Two pairs of rubber rollers carry and turn one side of a concrete drum, and this shaft joins them. Measured from its middle, bearings on adapter sleeves for 50 mm sit at 380 mm each way, and two hubs, each 85 mm long and bored 50 mm, fill 460 to 630 mm at each end. A chain sprocket, its teeth at the middle and its boss reaching 34 mm to one side, is bored 50.9 mm, takes a 14 × 9 × 40 mm key and is slid on from an end; the hubs take 14 × 9 mm keys. Each roller pair presses with up to 7.3 kN, and the chain, on a pitch radius of 56.3 mm, brings up to 350 Nm, reversing, at 103 r/min; it pulls roughly square to the rollers' load. Worn rollers must come off without disturbing the bearings. 300 a year, in wet slurry.

Bending governs. The rollers' load acts 165 mm outside each bearing, so 7,300 × 165 = 1.2 million Nmm, or 98 MPa at 50 mm diameter, reversed every turn. The chain pulls with 350,000 / 56.3 = 6,200 N midway between the bearings, which adds 6,200 × 760 / 4 = 1.2 million Nmm, roughly square to the first. Together they make 1.7 million Nmm at the sprocket's keyway, or 131 MPa at 50.8 mm. I choose 42CrMo4 bright bar, bought quenched and tempered, 50.8 mm across and 1,260 mm long. It endures about 270 MPa, reversed, at this size and finish; the keyway's notch, taken as 1.6, raises the 131 MPa to 210 MPa. The 270 MPa holds only for dry steel, and wet slurry can halve it, so the middle and its keyway must be kept painted, and greased under the sprocket.

The middle stays as bought. From 340 mm outward it is ground to 50 mm for the bearings, then to 50.04 mm from 455 mm for a press fit in the hubs. The last 6 mm are 49.9 mm, to start the hubs. The only step near the bearing is 0.4 mm deep.

One 140 mm keyway at each end serves both hubs. The middle keyway sits where bending is highest, so a 50 mm disc cutter lets its floor run out in arcs, without abrupt ends. Each end is drilled and tapped M12, so that a bolt and washer can hold the rollers.

The model, in CadQuery:

```python
"""Front shaft."""

import cadquery as cq

SHAFT_D = 50
SHAFT_BAR = 50.8
SLIP = 0.04
HUB_PRESS = 0.04
GROUND_X, HUB_SEAT_X, LEAD_L, LEAD_PLAY = 340, 455, 6, 0.1  # where the seats of bearing and hubs begin; the lead at each end
ROLLER_W = 85
ROLLER_X = 460
ROLLER_END = ROLLER_X + 2 * ROLLER_W
END_TAP_DEPTH = 26
END_DRILL_DEPTH = 34
KEYS = {SHAFT_BAR: (14, 9, 5.5, 3.8), 50: (14, 9, 5.5, 3.8), 38: (10, 8, 5, 3.3), 28: (8, 7, 4, 3.3)}  # DIN 6885 by shaft: width, height, depth in shaft and hub
LONG_KEY = 140
SHORT_KEY = 40
SPROCKET_KEY_AT, RUN_OUT_D = -12, 50  # this keyway runs out in two arcs, as the shaft bends most here
FRONT_KEYS = [(ROLLER_W - ROLLER_END, LONG_KEY), (ROLLER_END - ROLLER_W, LONG_KEY)]
BOTH = (-1, 1)


def key(length, d=SHAFT_D, play=SLIP):
    """A DIN 6885 A key, as it lies in its shaft; without play, its seat."""
    width, height, depth, _ = KEYS[d]
    return (
        cq.Workplane("YZ")
        .workplane(offset=d / 2 - depth)
        .slot2D(length - play, width - play, 90)
        .extrude(height)
    )


def shaft_seats(end):
    """The ground lengths of one end: for the adapter sleeve and its seals, for the hubs, and the lead."""
    return [(SHAFT_D, GROUND_X, HUB_SEAT_X), (SHAFT_D + HUB_PRESS, HUB_SEAT_X, end - LEAD_L), (SHAFT_D - LEAD_PLAY, end - LEAD_L, end)]


right_end = ROLLER_END
keys = FRONT_KEYS

width, _, depth, _ = KEYS[SHAFT_BAR]
bar = cq.Workplane("XY").circle(SHAFT_BAR / 2).extrude(GROUND_X, both=True)
for side, end in zip(BOTH, (ROLLER_END, right_end)):
    for d, start, stop in shaft_seats(end):
        seat = cq.Workplane("XY", origin=(0, 0, side * start)).circle(d / 2).extrude(side * (stop - start))
        bar = bar.union(seat)
    for d, hole_depth in ((12, END_TAP_DEPTH), (10.2, END_DRILL_DEPTH)):
        bar = bar.cut(cq.Workplane("XY", origin=(0, 0, side * end)).circle(d / 2).extrude(-side * hole_depth))
for z, length in keys:
    bar = bar.cut(key(length, play=0).translate((0, 0, z)))
run_out = (
    cq.Workplane("XZ")
    .center((SHAFT_BAR + RUN_OUT_D) / 2 - depth, SPROCKET_KEY_AT)
    .slot2D(SHORT_KEY + RUN_OUT_D, RUN_OUT_D, 90)
    .extrude(width / 2, both=True)
)

result = bar.cut(run_out)
```
